The positive leg of a type K thermocouple circuit must pass through a vacuum wall without adding a false voltage. Measured from the conductor's air end, a flat connector pin overlaps the first 3.7 mm. An insulator with a 1.4 mm bore follows from 4.7 to 18.7 mm, and a sealing collar with a 1.35 mm bore to 21.2 mm. A sensor terminal overlaps the length from 88 to 103 mm. Two loose ceramic discs, 2 mm thick with 1.5 mm holes, are threaded on from the vacuum end after sealing. Their near faces belong at 62.7 and 78.7 mm, and this conductor must keep them there with about 0.5 mm of play on each side. It sees high vacuum and 450 °C bakes. Two go into each product, 4,000 a year.

Any other metal in the positive leg would turn a temperature difference across the wall into an error, so this is solid KP wire, nickel-chromium, from a matched lot. A stock size of 1.3 mm fits the collar with 0.025 mm all round for brazing and slides through the insulator. The wire is straightened and cut to 103 mm.

The discs need stops, and loose clips would add parts inside the vacuum. I pinch the wire itself, on both sides of each disc, once the discs are on. Each pinch is 1 mm long and flattens the wire to 2 × 0.7 mm, too wide for the 1.5 mm hole. The four pinches stand 0.5 mm clear of the discs' faces, so the discs float and the wire can grow in a bake without loading them.

CAD program (FreeCAD, mm):

```python
"""Conductor KP. The spacers float on the wires, captive between pinches in the positive ones."""

import FreeCAD as App
import Part
from FreeCAD import Vector

WIRE_D, WIRE_X = 1.3, -23.7
WIRE_L = {"KP": 103, "KN": 124}
SPACER_T = 2
SPACER_X = (39, 55)
CRIMP_L, CRIMP_W, CRIMP_T, CRIMP_GAP = 1, 2, 0.7, 0.5  # pinches that stand clear of the spacers

wire = Part.makeCylinder(WIRE_D / 2, WIRE_L["KP"])
crimps = [Vector(0, 0, x - WIRE_X + side) for x in SPACER_X for side in (-CRIMP_L - CRIMP_GAP, SPACER_T + CRIMP_GAP)]
wire = wire.cut([Part.makeCylinder(WIRE_D, CRIMP_L, p) for p in crimps])

# Slot along y with round ends
r = CRIMP_T / 2
h = CRIMP_W / 2 - r
slot = Part.Wire([
    Part.LineSegment(Vector(r, -h, 0), Vector(r, h, 0)).toShape(),
    Part.Arc(Vector(r, h, 0), Vector(0, h + r, 0), Vector(-r, h, 0)).toShape(),
    Part.LineSegment(Vector(-r, h, 0), Vector(-r, -h, 0)).toShape(),
    Part.Arc(Vector(-r, -h, 0), Vector(0, -h - r, 0), Vector(r, -h, 0)).toShape(),
])
pinch = Part.Face(slot).extrude(Vector(0, 0, CRIMP_L))

result = wire.multiFuse([pinch.translated(p) for p in crimps]).removeSplitter()
Part.show(result)
```
